The dirt basket of a pool robot is lifted out by a folding handle on its lid. Please design that handle so that folding it down also locks the basket in the hull. Datum: floor z = 0, front axle over y = 0, tail toward +y.

- Pivots: 4 mm pins at y = 159, z = 232.5, in the lid's sides at x = ±100.
- Room: flush round the lid, out to x = ±125, above a sill at z = 222.5. The sill is the top of the hull's tail wall; inside it the hull is open down to z = 208, and at the pegs, outside x = ±108, down to z = 190.
- Lid: a finger scoop in its rear edge, 92 mm wide and open toward the handle, with a radius of 33 mm about y = 259, z = 249. Its floor so lies at about z = 216.
- Hull: a fixed 4 mm peg each side at y = 159, z = 204, its tip at x = ±122.7. Behind it a small cone at y = 168, z = 207 reaches to x = ±123.4.
- Load: 50 N, upright. Swing: 90°.
- Fingers must get under its rear edge, but no water may pass there into the hull.
- 30,000 a year, outdoors.

The pegs stand straight below the pivots, so a hook on each arm can lock by rotation alone. Folded, its toe lies 0.5 mm under the peg and overlaps it by about 1.5 mm. Raising the bail swings the hook back and frees the basket. On the way the 2.1 mm thick hook bends sideways by less than 1 mm over the cone, which also keeps the bail folded.

The body is a U-shaped channel with 2.2 mm walls, open below, and its top follows the robot's skin. Each pivot carries only 25 N. The arms' ends are round about the pins, so they clear the lid as they turn.

At the rear, a pocket 78 mm wide and 18 mm deep takes the fingertips. It has its own walls toward the hull, but they end 0.7 mm short of the lid. Along the floor alone that would leave some 55 mm² open, and water would get past. So the front edges of the pocket's floor and sides carry a soft lip, which stands 1.2 mm proud, 0.5 mm more than the gap, and bears on the lid. It is only 0.6 mm thick, so it bends and doesn't push the bail open. It shuts the pocket alone: the seam of about 0.5 mm that parts bail and lid all round stays open. Small slits let trapped air out.

ASA suits the sun. Slides form hooks, pin holes and pocket. The lip is a UV-stable TPE of about 40 Shore A, in a grade that bonds to ASA, and is moulded on in a second shot.

The model, in CadQuery:

```python
"""Bail."""

import math
import cadquery as cq

SKIN = 2.2  # shells and covers
RIB = 1.6
DRAFT = 1
SIDES = (1, -1)
UP = (0, 0, 1)
WAIST = [(0, -43), (60, -41), (112, -31), (148, -6), (166, 32), (171, 86), (170, 150), (164, 214), (145, 262), (106, 290), (55, 302), (0, 305)]
SHOULDER = [(0, -54), (62, -51), (113, -38), (146, -11), (160, 30), (163, 86), (161, 150), (154, 213), (137, 255), (102, 281), (54, 292), (0, 295)]
SCOOP_LEVELS = (147, -0.08), (183, 0), (205, 0.035)
SHOULDER_Z = 220
RIM_X = 125
SHOULDER_R = 3
ROOF_X = (0, 60, 100, 125, 145, 175)
ROOF = {-80: (227, 226, 224, 221, 217, 210), -20: (233, 232, 229, 225, 220, 211), 40: (241, 239, 234, 228, 222, 211), 100: (248, 246, 241, 235, 226, 211),
        160: (252, 250, 245, 239, 229, 214), 220: (249, 247, 242, 237, 229, 215), 280: (235, 234, 231, 228, 223, 213), 340: (214, 213, 212, 210, 207, 201)}
DECK_EDGE = (80, 96)  # y of its rear edge, in the middle and at the rims
LID_STEP, LID_NECK, LID_X, LID_END, LID_R = 146, 180, (100, 94), (247, 254), 22
PIVOT, PIVOT_D, BAIL_Z = cq.Vector(159, 232.5), 4, 223
LOCK_Z = 204
LOCK_D = 4
HOOK_X = 123.4
HOOK_T = 2.1
TOE_H = 4.5
TOE_Z = LOCK_Z - LOCK_D / 2 - 0.5
FINGER_AT = (259, 249)
FINGER_R = 33
POCKET = (78, 18)
POCKET_Z = FINGER_AT[1] - FINGER_R
POCKET_LIP = (0.6, 1.2)  # thickness, and how far it stands proud of the pocket's walls
BAIL_VENT_Y = 152


def outline(points, radius=0.0):
    wire = cq.Wire.makePolygon([cq.Vector(*p) for p in points], close=True)
    return wire.fillet2D(radius, wire.Vertices()) if radius else wire


def panel(width, height, radius=0.0, at=(0, 0)):
    return outline([(at[0] + i * width / 2, at[1] + j * height / 2) for i, j in ((-1, -1), (1, -1), (1, 1), (-1, 1))], radius)


def prism(wire, length, plane, draft=0.0):
    """The outline drawn along the plane's z (against it, if length is negative), narrowing by the draft."""
    root = wire.moved(plane.location)
    if not draft:
        return cq.Workplane(obj=cq.Solid.extrudeLinear(root, [], plane.zDir * length))
    lean = abs(length) * math.tan(math.radians(draft))
    tip = wire.offset2D(-lean, "intersection")[0].moved(plane.location * cq.Location((0, 0, length)))
    return cq.Workplane(obj=cq.Solid.makeLoft([root, tip]))


def polar(radius, angle):
    return radius * math.cos(math.radians(angle)), radius * math.sin(math.radians(angle))


def height(level, y):
    return level[0] + level[1] * y


def inset(plan, by):
    """The plan moved inward."""
    around = [cq.Vector(*p) for p in [(-plan[1][0], plan[1][1]), *plan, (-plan[-2][0], plan[-2][1])]]
    moved = [p - (b - a).normalized().cross(cq.Vector(*UP)) * by for a, p, b in zip(around, around[1:], around[2:])]
    return [(p.x, p.y) for p in moved]


def between(low, high, share):
    return [(a + (c - a) * share, b + (d - b) * share) for (a, b), (c, d) in zip(low, high)]


CREST = between(WAIST, SHOULDER, 1.42), (SHOULDER_Z + 40, 0)


def ring(plan, level, by=0.0):
    half = [cq.Vector(x, y, height(level, y)) for x, y in inset(plan, by)]
    tangents = [cq.Vector(half[1].x, 0, 0), cq.Vector(-half[-2].x, 0, 0)]
    left = cq.Edge.makeSpline(half, tangents=tangents, parameters=list(range(len(half))), scale=False)
    return cq.Wire.assembleEdges([left, left.mirror("YZ")])


def roof(drop=0.0):
    """All that lies under the crowned top."""
    sections = []
    for y, heights in ROOF.items():
        half = [(x, y, z - drop) for x, z in zip(ROOF_X, heights)]
        points = [cq.Vector(*p) for p in [(-x, y, z) for x, y, z in half[:0:-1]] + half]
        crown = cq.Edge.makeSpline(points, parameters=[p.x for p in points])
        base = cq.Wire.makePolygon([points[-1], cq.Vector(ROOF_X[-1], y, 0), cq.Vector(-ROOF_X[-1], y, 0), points[0]])
        sections.append(cq.Wire.assembleEdges([crown, *base.Edges()]))
    return cq.Workplane(obj=cq.Solid.makeLoft(sections))


def crest(by=0.0):
    """The top of the wall all round, from which the bail takes its rear edge."""
    return cq.Workplane(obj=cq.Solid.makeLoft([ring(between(WAIST, SHOULDER, 0.92), SCOOP_LEVELS[2], by), ring(*CREST, by)], True))


def crowned(by=0.0):
    """The crest's body under the roof, with its shoulder rounded."""
    body = crest(by).intersect(roof(by))
    if not by:
        body = body.faces(">Z").edges().filter(lambda edge: edge.Length() > 300).fillet(SHOULDER_R)
    return body


def x_plane(x):
    """A plane across the robot, on which (y, z) are drawn."""
    return cq.Plane((x, 0, 0), (0, 1, 0), (1, 0, 0))


def z_plane(z):
    return cq.Plane((0, 0, z), (1, 0, 0), UP)


def lid_plan(by=0.0):
    """The lid seen from above: its wings meet the deck, and the bail lies round the rest."""
    wing, (neck, tail), (corner, end) = RIM_X - 0.5 + by, (x + by for x in LID_X), (y + by for y in LID_END)
    middle, edge = (y + 0.5 - by for y in DECK_EDGE)
    plan = (
        cq.Workplane("XY")
        .moveTo(-wing, edge)
        .threePointArc((0, middle), (wing, edge))
        .lineTo(wing, LID_STEP + by)
        .lineTo(neck, LID_STEP + by)
        .lineTo(neck, LID_NECK)
        .lineTo(tail, corner)
        .threePointArc((0, end), (-tail, corner))
        .lineTo(-neck, LID_NECK)
        .lineTo(-neck, LID_STEP + by)
        .lineTo(-wing, LID_STEP + by)
        .close()
        .val()
    )
    return plan.fillet2D(LID_R + by, cq.Workplane(obj=plan).vertices(">Y").vals())


def bail_body(by=0.0):
    """The bail as a solid, or (by) the room inside it, which is open below."""
    side, low, nose_r = RIM_X - 0.5 - by, BAIL_Z - bool(by), 11.4 - by
    # the arms' ends are round about the pivot, so that they clear the lid
    start, middle, end = (PIVOT + cq.Vector(*polar(nose_r + 1, angle)) for angle in (178, 135, 90))
    profile = (
        cq.Workplane("XY")
        .moveTo(start.x, start.y)
        .threePointArc((middle.x, middle.y), (end.x, end.y))
        .lineTo(end.x + 16, end.y)
        .lineTo(190, 260)
        .lineTo(320, 260)
        .lineTo(320, low)
        .lineTo(start.x - 0.1, low)
        .close()
        .val()
    )
    return (
        crowned(by)
        .intersect(prism(profile, 260, x_plane(-130)))
        .intersect(prism(panel(2 * side, 400, 0, (0, 200)), 40, z_plane(low - 1), 0.6))
        .cut(prism(lid_plan(0.4 + by), 40, z_plane(low - 1), -0.6))
    )


def bail_slits():
    """In the bail's inner wall, ahead of each pivot: they let the air out."""
    under_end = (
        cq.Workplane("YZ", origin=(-RIM_X, PIVOT.x, PIVOT.y))
        .circle(10)
        .extrude(2 * RIM_X)
        .union(
            cq.Workplane("XY")
            .box(2 * RIM_X, 9.5, PIVOT.y - BAIL_Z + 1, centered=False)
            .translate((-RIM_X, PIVOT.x - 9.5, BAIL_Z - 1))
        )
    )
    return [prism(panel(7, 4, 0, (side * (LID_X[0] + 1), BAIL_VENT_Y)), 25, z_plane(BAIL_Z - 1), DRAFT).intersect(under_end) for side in SIDES]


def finger_pocket(by=0.0):
    """The room for the fingertips under the bail's top, level with the floor of the lid's scoop; by moves it into its walls."""
    (width, depth), high = POCKET, 40
    section = panel(width + 2 * by, high + 2 * by, 2 + by, (0, POCKET_Z + high / 2))
    front = cq.Plane((0, LID_END[1] - 4, 0), (1, 0, 0), (0, -1, 0))
    return prism(section, -(depth + 4 + by), front, 0.6).intersect(roof(SKIN - by))


def finger_cup():
    """Walls that pocket off from the hull, all but a gap of 0.7 mm along the lid, which the lip closes, so that the pumps draw neither water nor leaves through it."""
    (width, depth), low = POCKET, z_plane(POCKET_Z - SKIN)
    return (
        prism(panel(width + 2 * RIB, 2 * (depth + RIB), 2, (0, LID_END[1])), 35, low, -0.6)
        .intersect(roof(SKIN / 2))
        .cut(prism(lid_plan(0.7), 35, low))
    )


def finger_lip():
    """The soft lip on the front edges of the pocket's floor and sides; it is drawn free, and bends where it meets the lid."""
    (thick, proud), low = POCKET_LIP, z_plane(POCKET_Z - SKIN)
    high = BAIL_Z + 1 - low.origin.z
    return (
        finger_pocket(0.7 + thick)
        .intersect(prism(lid_plan(1), high, low).cut(prism(lid_plan(0.7 - proud), high, low)))
        .cut(finger_pocket(0.7))
    )


def hook_blade(side):
    """The drafted blade from which a hook is cut."""
    return prism(panel(HOOK_T, 16, 0, (side * HOOK_X, PIVOT.x + 2)), TOE_Z - TOE_H - BAIL_Z - 2, z_plane(BAIL_Z + 1), 0.6)


y, sole = PIVOT.x, TOE_Z - TOE_H
hook = outline([(y - 3, TOE_Z), (y - 3, sole), (y + 7, sole), (y + 8, BAIL_Z + 1), (y + 2.6, BAIL_Z + 1), (y + 2.6, TOE_Z)], 1)

bail = bail_body().cut(bail_body(SKIN)).union(finger_cup())
for room in (finger_pocket(), *bail_slits()):
    bail = bail.cut(room)
bail = bail.union(finger_lip())  # of TPE, moulded on; drawn as one with the bail
for side in SIDES:  # folded down, these springy hooks catch under the hull's pegs
    bail = bail.union(prism(hook, side * RIM_X, x_plane(0)).intersect(hook_blade(side)))
bail = bail.cut(cq.Workplane("YZ", origin=(-130, PIVOT.x, PIVOT.y)).circle((PIVOT_D - 0.05) / 2).extrude(260))

result = bail
```
